- Two of these centre the return spring of a prosthetic knee, one at each end, so 400 a year.
- Spring: 18.5 mm outside, 2.2 mm wire, in a tube of 19.5 mm bore.
- At the moving end, a rod of 7.95 mm with a flat end pushes the seat. It strokes 22 mm at every step, and 29 mm when the knee bends fully.
- At the fixed end, the tip of an M8 adjusting screw does the same job and turns against the seat.
- Force 95 to 200 N.
- The wearer should not hear it. Dry or lightly greased, inside the shin.

Steel sliding in an aluminium tube would rattle and wear it, so the seat is acetal, turned from bar. Rod tip and screw tip are nearly the same size, and one 8.1 mm pocket, 3 mm deep, takes either. The same part then serves both ends.

The flange is 19 mm across, which leaves 0.25 mm all round in the tube: enough to slide. The tube wouldn't stop so thin a flange from tipping, as it measures only 19.2 mm corner to corner. The flat end of rod or screw does that, with the spring pressing the pocket's floor against it at 95 N or more. The spring bears on its underside. A 13.6 mm spigot, 5 mm long and chamfered at its end, fits the spring's 14.1 mm bore and keeps the end coils off the wall. It can't hold the middle ones: the spring is 101 mm long when free, six times its mean diameter, and bows against the tube once it is squeezed by about 38 mm. Each step squeezes it by up to 48 mm, so it must run lightly greased, not dry.

Loads are small for the plastic. Inside their chamfers, the rod's end and the screw's tip are flat for about 7 mm, so 200 N presses on the pocket's floor with 5 to 6 MPa. The ring of material that ties flange to spigot sees about 2 MPa of plain pull. The spring bears 2.7 mm outside the middle of that ring, and the bending adds up to 13 MPa. That makes 15 MPa at most, where acetal stands some 25 MPa through millions of cycles.

The part in CadQuery (millimetres):

```python
"""Spring seat."""

import cadquery as cq

TAIL_ROD_D = 8
CARTRIDGE_BORE = 19.5
SPRING_WIRE = 2.2
SPRING_D = 18.5
SEAT_T = 3
SEAT_SPIGOT = 5

r, spigot, pocket = CARTRIDGE_BORE / 2 - 0.25, SPRING_D / 2 - SPRING_WIRE - 0.25, TAIL_ROD_D / 2 + 0.05
seat = (
    cq.Workplane("XZ")
    .polyline([
        (0, 0),
        (pocket, 0),
        (pocket, SEAT_T),
        (r, SEAT_T),
        (r, 0),
        (spigot, 0),
        (spigot, 0.8 - SEAT_SPIGOT),
        (spigot - 0.8, -SEAT_SPIGOT),
        (0, -SEAT_SPIGOT),
    ])
    .close()
    .revolve(360, (0, 0), (0, 1))
)

result = seat
```
